A rubber plug seals six leads inside a hollow steel shaft. This part squeezes the plug and holds it so. All depths are from the shaft's end.

- Shaft: internal thread M20 × 1.5, 30 mm deep.
- It presses on a stiff washer, 18.2 mm across, whose outer face must come to rest 27.2 mm deep. The washer's six lead holes lie within an 11.2 mm circle and must stay clear.
- The leads pass through this part and together span 10.6 mm.
- An insulating bush, fitted later, reaches 15 mm deep.
- Load: it keeps the 10 mm rubber plug shortened by 1.2 mm. Oil at 0.5 bar adds 13 N.
- It is tightened from the shaft's end while the leads hang out, and must be removable at an overhaul.
- Surroundings: a closed, dry terminal space, -25 °C and up.
- Volume: 3,000 a year.

A hollow screw does this job: its thread gives the squeeze and the leads run through its middle. I turn it from free-cutting brass bar, which threads cleanly and won't rust into the steel shaft.

Between washer and bush there is 27.2 - 15 = 12.2 mm. The nipple is 10 mm long, which leaves 2.2 mm to the bush. Less the 1 mm chamfers, 8 mm of thread engages, about five turns.

The bore is 13 mm. It clears the leads by 1.2 mm all round and leaves the washer's holes open. The end face still bears on the washer in a ring from 13 to 18 mm across, so the push comes all round the leads.

A hexagon socket can't be used with leads in the way. A slot 3 mm wide and 2.5 mm deep crosses the outer end, and a tubular key slipped over the leads turns it.

The model, in build123d:

```python
"""Pressure nipple. Screwed down on the lead seal by a tubular key in its slot. z = 0 is its slotted outer end, 17.2 mm deep in the shaft; Z points inward"""

from build123d import *

PORT_D = 20
PRESSURE_NIPPLE_L, PRESSURE_NIPPLE_BORE, KEY_SLOT_W, KEY_SLOT_DEPTH = 10, 13, 3, 2.5
UP = (Align.CENTER, Align.CENTER, Align.MIN)


def bore(diameter, start, end, at=(0, 0)):
    """Takes a round hole along Z out of the piece that is being built."""
    with Locations((*at, min(start, end))):
        Cylinder(diameter / 2, abs(end - start), align=UP, mode=Mode.SUBTRACT)


with BuildPart() as nipple:
    Cylinder(PORT_D / 2, PRESSURE_NIPPLE_L, align=UP)
    chamfer(nipple.edges().filter_by(GeomType.CIRCLE), 1)
    bore(PRESSURE_NIPPLE_BORE, 0, PRESSURE_NIPPLE_L)
    Box(PORT_D, KEY_SLOT_W, KEY_SLOT_DEPTH, align=UP, mode=Mode.SUBTRACT)

result = nipple.part
```
